Needed: the first reduction gear behind a small motor, 50,000 a year. Its lower face is z = 0.

- It turns on a 1.5 mm steel pin and rests on a 3.6 mm boss at z = 0. The deck around the boss is at z = -0.3.
- The motor's brass pinion drives it 13 : 51, module 0.3, no shift, root radius 1.575 mm, centres 9.6 mm, from z = -0.3 to 1.7.
- It drives an acetal wheel 12 : 36, module 0.4, shift -0.3, same centres, from z = 1.8 to 3.3.
- The next gear on the pin rests on it at z = 3.9, and may touch nothing else.
- Fixed walls stand 8.15 mm from the axis.
- 0.014 N m at stall, up to 3,824 rpm, greased.
- The air is damp, 0 to 40 °C, and the gear must not bind.

Unfilled nylon runs quietly on brass and well on acetal, and moulding gives both rings of teeth in one shot. Its drawback is swelling, which matters most in the finer of the two meshes.

So the 51-tooth wheel is made for centres 0.035 mm closer than they are. It is 15.83 mm over its tips, which leaves 9.6 - 1.575 - 7.915 = 0.11 mm to the pinion's roots. PA6 grows 0.7% at 50% humidity, which would take about half of that. In damp air, near 90%, it grows about 1.5%, or 0.015 x 7.915 = 0.12 mm. That is 0.01 mm more than there is, so in PA6 the gear could bind. The gear is therefore moulded in unfilled PA12: it grows no more than about 0.5% even when soaked, or 0.04 mm, and is about as strong as damp PA6. Warming from 20 to 40 °C adds about 0.02 mm, which still leaves 0.11 - 0.04 - 0.02 = 0.05 mm.

The wheel's face is 1.2 mm. The 12-tooth pinion on top ends at z = 3.3, and a 3.6 mm hub goes on to z = 3.9, so the next gear rests on the hub alone.

The deck is only 0.3 mm below, and a gate stub could scrape it. The three gates therefore lie in pockets 2 mm across and 0.4 mm deep in the underside. The bore is 1.55 mm, for 0.05 mm of play.

CAD program (FreeCAD, mm):

```python
"""First gear. Flat wheel with its pinion on top, low on the centre pin"""

import FreeCAD as App
import Part
from FreeCAD import Vector
from math import acos, cos, pi, radians, sin, tan

BOTTOM_H = 4.7
MIDDLE_H = 17.7
DRAFT = 0.5  # degrees


class Teeth:
    def __init__(self, count, module, shift, backlash):
        self.count = count
        self.module = module
        self.shift = shift
        self.backlash = backlash

    @property
    def pitch_r(self):
        return self.count * self.module / 2

    @property
    def tip_r(self):
        return self.pitch_r + (1 + self.shift) * self.module

    @property
    def root_r(self):
        return self.pitch_r - (1.25 - self.shift) * self.module


def mesh(pinion, wheel, module, centres, shift, backlash):
    """A pinion with its profile shift, and the wheel whose own shift makes up the distance between their centres."""
    both_shifts = centres / module - (pinion + wheel) / 2
    return Teeth(pinion, module, shift, backlash), Teeth(wheel, module, both_shifts - shift, backlash)


PRESSURE_ANGLE = 20
PIN_CENTRES = 9.6
SWELL_ROOM = 0.035  # gear 1's PA12 wheel is moulded smaller by this on its radius, and swells into its fine mesh in damp air
_, WHEEL_1 = mesh(13, 51, 0.3, PIN_CENTRES - SWELL_ROOM, shift=0, backlash=0.06)
PINION_1, _ = mesh(12, 36, 0.4, PIN_CENTRES, shift=0.3, backlash=0.08)
FACE_1 = 1.2
FACE_2 = 1.5
GEAR_GAP = 0.6
DECK_GAP, LEAD_IN = 0.3, 0.3
RUN_PLAY = 0.05
PIN_D = 1.5
HUB_D = 3.6
GATE_POCKETS, GATE_POCKET_D, GATE_POCKET_DEPTH = 3, 2, 0.4  # under gear 1
GATE_CIRCLE_R = PINION_1.tip_r
DECK_DROP = 1.2
MIDDLE_Z = BOTTOM_H
TOP_Z = MIDDLE_Z + MIDDLE_H
DECK_Z = TOP_Z - DECK_DROP
GEAR_1_Z = DECK_Z + DECK_GAP
GEAR_2_Z = GEAR_1_Z + FACE_1 + GEAR_GAP
GEAR_3_Z = GEAR_2_Z + FACE_2 + GEAR_GAP


def polar(r, a):
    return Vector(r * cos(a), r * sin(a), 0)


def gear_outline(teeth, turn=0):
    """Involute teeth with round roots; the first is turned by so many pitches from +x."""
    angle = radians(PRESSURE_ANGLE)
    base_r = teeth.pitch_r * cos(angle)
    foot_r = max(base_r, teeth.root_r + 0.25 * teeth.module)
    flank_r = (foot_r, (foot_r + teeth.tip_r) / 2, teeth.tip_r)
    pitch = 2 * pi / teeth.count
    thickness = teeth.module * (pi / 2 + 2 * teeth.shift * tan(angle)) - teeth.backlash / 2

    def half_tooth(r):
        lean = acos(base_r / r)
        return thickness / (2 * teeth.pitch_r) + tan(angle) - angle - tan(lean) + lean

    edges = []
    for k in range(teeth.count):
        middle = (k + turn) * pitch
        rising = [polar(r, middle - half_tooth(r)) for r in flank_r]
        falling = [polar(r, middle + half_tooth(r)) for r in reversed(flank_r)]
        root = polar(teeth.root_r, middle + pitch / 2)
        next_foot = polar(foot_r, middle + pitch - half_tooth(foot_r))
        edges += [
            Part.Arc(*rising).toShape(),
            Part.LineSegment(rising[-1], falling[0]).toShape(),
            Part.Arc(*falling).toShape(),
            Part.Arc(falling[-1], root, next_foot).toShape(),
        ]
    return Part.Face(Part.Wire(edges))


def drafted_round(at, d, height, lean=DRAFT):
    """A boss or cored hole, d across at its root; it narrows upward, or downward if height is negative."""
    tip_r = d / 2 - abs(height) * tan(radians(lean))
    return Part.makeCone(d / 2, tip_r, abs(height), at, Vector(0, 0, 1 if height > 0 else -1))


def seat(at, d, depth):
    """A straight bore with a lead-in at its mouth; it runs upward, or downward if depth is negative."""
    way = Vector(0, 0, 1 if depth > 0 else -1)
    bore = Part.makeCylinder(d / 2, abs(depth), at, way)
    return bore.fuse(Part.makeCone(d / 2 + LEAD_IN, d / 2, LEAD_IN, at, way))


height = GEAR_3_Z - GEAR_1_Z
wheel = gear_outline(WHEEL_1).extrude(Vector(0, 0, FACE_1))
pinion = gear_outline(PINION_1).extrude(Vector(0, 0, height - GEAR_GAP))
hub = Part.makeCylinder(HUB_D / 2, height)
gear = wheel.fuse(pinion).fuse(hub).removeSplitter()
gear = gear.cut(seat(Vector(0, 0, 0), PIN_D + RUN_PLAY, height))
# Pockets keep the stubs of the gates off the deck
for k in range(GATE_POCKETS):
    place = polar(GATE_CIRCLE_R, 2 * pi * k / GATE_POCKETS)
    gear = gear.cut(drafted_round(place, GATE_POCKET_D, GATE_POCKET_DEPTH, lean=20))

result = gear.removeSplitter()
Part.show(result)
```
